The non-turning half of a helicopter's swashplate tilts on a spherical plain bearing, 68 mm outside with a race 25 mm wide, and carries a thin ball bearing of 80 x 100 x 10 for the turning half; both bearings are centred on the same point, the datum. Three servo rods and one guide link end in balls 16 mm wide, fixed by radial M6 screws, with their centres at radius 82 and 20 mm below the datum, at 90, 210, 330 and 30 degrees. Each rod pushes or pulls with up to 260 N, and the turning half reaches down to 10 mm below the datum, out to radius 55. One is needed per aircraft, 20 a year, and low mass matters.

Two bearings share one centre, so both seats are turned on one piece of 7075 and stay true to each other. The radial holes follow.

Inside, the 68 mm race rests on a shoulder and is held by a retaining ring. Outside, the 80 mm bearing does the same. Only 6 mm of metal lies between the two seats, so the grooves are at different heights: the outer one starts 5 mm above the datum, the inner one 12.5. Either leaves about 4.5 mm of wall.

The rods need a face at radius 74, which is 82 less half a ball. A flange 12 mm thick reaches out to it, from 26 to 14 mm below the datum, and so passes 4 mm under the turning half. Its four M6 threads are 16 mm deep.

Between the threads the flange has little to carry. Eight holes of 20 mm take metal out there and leave a 5 mm rim.

The model, in CadQuery:

```python
"""Fixed ring."""

import math
import cadquery as cq

LOWER_R = 82
LOWER_DOWN = 20
SERVO_TURNS = (90, 210, 330)
FIXED_TURN = 30
BALL_W = 16
THREAD_PITCH = {3: 0.5, 4: 0.7, 5: 0.8, 6: 1, 8: 1.25, 10: 1.5, 12: 1.75, 14: 2}


def sin(a):
    return math.sin(math.radians(a))


def cos(a):
    return math.cos(math.radians(a))


def ring_of(r, turns):
    return [(r * cos(a), r * sin(a)) for a in turns]


def corners(profile):
    """A turned profile of (radius, z); a third number is the chamfer at that corner."""
    out = []
    for before, here, after in zip(profile[-1:] + profile, profile, profile[1:] + profile):
        for to in (before, after) if len(here) > 2 else (here,):
            share = here[2] / math.dist(here[:2], to[:2]) if to is not here else 0
            out.append((here[0] + (to[0] - here[0]) * share, here[1] + (to[1] - here[1]) * share))
    return out


def tap(r, z, d, depth):
    """Cutter for a blind tapped hole running inward from radius r on the +x side."""
    mouth = cq.Workplane("YZ", origin=(r + 1, 0, z))
    thread = mouth.circle(d / 2).extrude(-(depth + 1))
    drill = mouth.circle((d - THREAD_PITCH[d]) / 2).extrude(-(depth + 1 + 2 * THREAD_PITCH[d]))
    return thread.union(drill)


SPHERE_SEAT = 68
FIXED_RING = [(31, -26, 1), (LOWER_R - BALL_W / 2, -26, 0.5), (LOWER_R - BALL_W / 2, -14, 0.5), (43, -14), (43, -5), (40, -5), (40, 5), (38.5, 5), (38.5, 6.7), (39.98, 6.7), (39.98, 18, 0.8), (SPHERE_SEAT / 2, 18, 0.6), (SPHERE_SEAT / 2, 14.2),
              (35.5, 14.2), (35.5, 12.5), (SPHERE_SEAT / 2, 12.5), (SPHERE_SEAT / 2, -12.5), (31, -12.5)]
FIXED_RING_HOLES = (*SERVO_TURNS, FIXED_TURN)
FIXED_RING_WINDOWS = ring_of(59, [a for a in range(0, 360, 30) if a not in FIXED_RING_HOLES])

ring = cq.Workplane("XZ").polyline(corners(FIXED_RING)).close().revolve(360, (0, 0, 0), (0, 1, 0))

hole = tap(LOWER_R - BALL_W / 2, -LOWER_DOWN, 6, 16)
for turn in FIXED_RING_HOLES:
    ring = ring.cut(hole.rotate((0, 0, 0), (0, 0, 1), turn))

windows = cq.Workplane("XY", origin=(0, 0, -13)).pushPoints(FIXED_RING_WINDOWS).circle(20 / 2).extrude(-14)

result = ring.cut(windows)
```
